- Slide in a cookie press's head: a lever pushes it down 5.7 mm, a spring lifts it, and a latch under it takes the plunger's rod along.
- Datum: underside z = 0, rod's axis x = y = 0, handle towards +x.
- Lever: two nylon lobes, 17 mm radius, touch at z = 15.8, |y| = 6.8 to 9.4, and wander from x = 4 to 7.4. Its round eyes, 5.8 mm radius, are centred at x = −10.5, z = 20.3.
- Guide: a fixed opening, 18.4 × 20 mm, from z = 6.8 to 10.1 at rest; its front and back faces reach down to z = 3.6.
- Rod: 8 × 8 mm channel, 1 mm thick, web at x = −4, toothed edges at +4.
- Latch housing: 18.8 mm wide, x = −17.9 to 12.5, with 6.6 mm sockets, 6.5 mm deep, at radius 14.6, −76° and 104°. Screws 2.9 × 9.5 reach 7 mm past the sockets' floors.
- Its pawl pushes up on the underside with 300 N, at times 600 N.
- 200,000 a year.

The lobes are nylon and slide under load, so the carriage is acetal: nylon on nylon would wear.

Above, it is a box of 18 × 19.6 mm at its foot. Its sides lean in by 0.75°, which leaves 0.29 mm a side in the guide at rest and 0.36 mm with the lever down. The side walls stand right under the lobes, so their push goes straight down to the floor. Between the walls the box is hollow, which keeps the moulding even. Towards the pivot the top slopes away by 2 mm to clear the lever's eyes.

Below, a floor 3.2 mm thick spreads out over the latch housing and backs the pawl directly. The pawl's 300 N therefore presses on the floor and does not load the screws. Two bosses, 6.4 mm across and 6.5 mm high, locate the housing. Their pilots are 7.8 mm deep for the 7 mm that the screws reach.

The rod runs on its web and flanks, with a tongue inside its channel, and its teeth do not touch. The mould opens in a straight pull.

The model, in CadQuery:

```python
"""Carriage."""

import math

import cadquery as cq

HEAD_Z = 128
NECK_L = 15
WALL, DRAFT, PLAY, LEAD_IN = 2.5, 0.75, 0.2, 0.4  # of the mouldings
FLOOR_Z = HEAD_Z + NECK_L
FLOOR_TOP = FLOOR_Z + WALL
BOSS_D = 6.4
BOSS_H = 6.5
PILOT_D = 2.4
PILOT_H = 7.8
PIVOT_Z = 192.5
LOBE_Z = 12.5
LOBE_R = 17
CHEEK_T = 3
IDLE = 1.2
TEETH_APART = 7
PAWL_T = 1
HOUSING_W = 18.8
HOUSING_BACK = 12.5
HOOD_FRONT = -15
EAR_R = 14.6
EAR_ANGLE = 76
CARRIAGE_L, CARRIAGE_W, CARRIAGE_T, CARRIAGE_STEP = 18, 19.6, 3.2, 2
CARRIAGE_TOP = PIVOT_Z + LOBE_Z - LOBE_R
ROD_W = 8
TOOTH_PITCH = 3.5
TOOTH_DEPTH = 1.7
ROD_T = 1
TONGUE_W, TOOTH_ROOM = 3.5, 0.6  # of the rod's guides
DRIVE_Z = FLOOR_TOP + TEETH_APART * TOOTH_PITCH + IDLE + PAWL_T


def down(z):
    return cq.Plane(origin=(0, 0, z), xDir=(1, 0, 0), normal=(0, 0, -1))


def between(x0, x1, width, radius):
    """A rounded rectangle from x0 to x1, centred on y = 0."""
    return (
        cq.Sketch()
        .push([((x0 + x1) / 2, 0)])
        .rect(x1 - x0, width)
        .reset()
        .vertices()
        .fillet(radius)
        .reset()
    )


def both_sides(points):
    """The points, and their mirror images in y = 0, as one outline."""
    return points + [(x, -y) for x, y in reversed(points)]


def rod_guide(z, height):
    """The way through a guide, entered from below. The rod runs on its flanks, and on its web, which a tongue holds from inside; the teeth run free."""
    half = ROD_W / 2

    def outline(grow):
        back = -half - PLAY - grow
        flank = -(half + PLAY + 0.05) - grow
        teeth = half - TOOTH_DEPTH - PLAY - grow
        front = half + TOOTH_ROOM + grow
        side = -(half + TOOTH_ROOM) - grow
        web = ROD_T - half + PLAY + grow
        tongue = -TONGUE_W / 2 + grow
        return both_sides(
            [(back, flank), (teeth, flank), (teeth, side), (front, side), (front, tongue), (web, tongue)]
        )

    way = (
        cq.Workplane("XY", origin=(0, 0, z))
        .polyline(outline(height * math.tan(math.radians(DRAFT))))
        .close()
        .workplane(offset=height)
        .polyline(outline(0))
        .close()
        .loft(ruled=True)
    )
    back = -half - PLAY - 2 * LEAD_IN
    front = half - TOOTH_DEPTH + 0.8
    side = -(ROD_W + 2 * TOOTH_ROOM + 0.6) / 2
    web = ROD_T - half + PLAY + 2 * LEAD_IN
    tongue = -(TONGUE_W - 0.6) / 2
    lead_in = (
        cq.Workplane("XY", origin=(0, 0, z))
        .polyline(both_sides([(back, side), (front, side), (front, tongue), (web, tongue)]))
        .close()
        .extrude(1.2, taper=30)
    )
    return way.union(lead_in)


def ear_bosses(plane):
    """Two bosses locate a pawl housing and take its screws."""
    return (
        cq.Workplane(plane)
        .polarArray(EAR_R, EAR_ANGLE, 360, 2)
        .circle(BOSS_D / 2)
        .extrude(BOSS_H, taper=DRAFT)
    )


def ear_pilots(plane):
    return (
        cq.Workplane(plane)
        .workplane(offset=BOSS_H - PILOT_H)
        .polarArray(EAR_R, EAR_ANGLE, 360, 2)
        .circle(PILOT_D / 2 - 0.1)
        .extrude(PILOT_H, taper=-DRAFT)
    )


height = CARRIAGE_TOP - DRIVE_Z

# the top falls away under the lever's eyes
slope = (
    cq.Workplane("XZ")
    .polyline([(0, height), (-CARRIAGE_L, height), (-CARRIAGE_L, height - 2 * CARRIAGE_STEP)])
    .close()
    .extrude(CARRIAGE_W, both=True)
)
body = (
    cq.Workplane("XY")
    .placeSketch(between(-CARRIAGE_L / 2, CARRIAGE_L / 2, CARRIAGE_W, 1.5))
    .extrude(height, taper=DRAFT)
    .cut(slope)
    .edges()
    .filter(lambda e: e.BoundingBox().zmin > height / 2 and abs(e.Center().x) + abs(e.Center().y) > 1)
    .chamfer(LEAD_IN)
)

hood = (
    cq.Workplane("XY")
    .placeSketch(
        between(HOOD_FRONT, HOUSING_BACK, HOUSING_W, 1)
        .slot(2 * EAR_R, BOSS_D + 0.6, angle=-EAR_ANGLE)
        .clean()
    )
    .extrude(CARRIAGE_T, taper=DRAFT)
)

pocket_l = CARRIAGE_L - 2 * WALL + 0.4
pocket = (
    cq.Workplane(down(height))
    .placeSketch(between(-pocket_l / 2, pocket_l / 2, CARRIAGE_W - 2 * CHEEK_T - 0.4, 1))
    .extrude(height - CARRIAGE_T, taper=DRAFT)
)

carriage = (
    body.union(hood)
    .cut(pocket)
    .cut(rod_guide(0, CARRIAGE_T))
    .union(ear_bosses(down(0)))
    .cut(ear_pilots(down(0)))
)

result = carriage
```
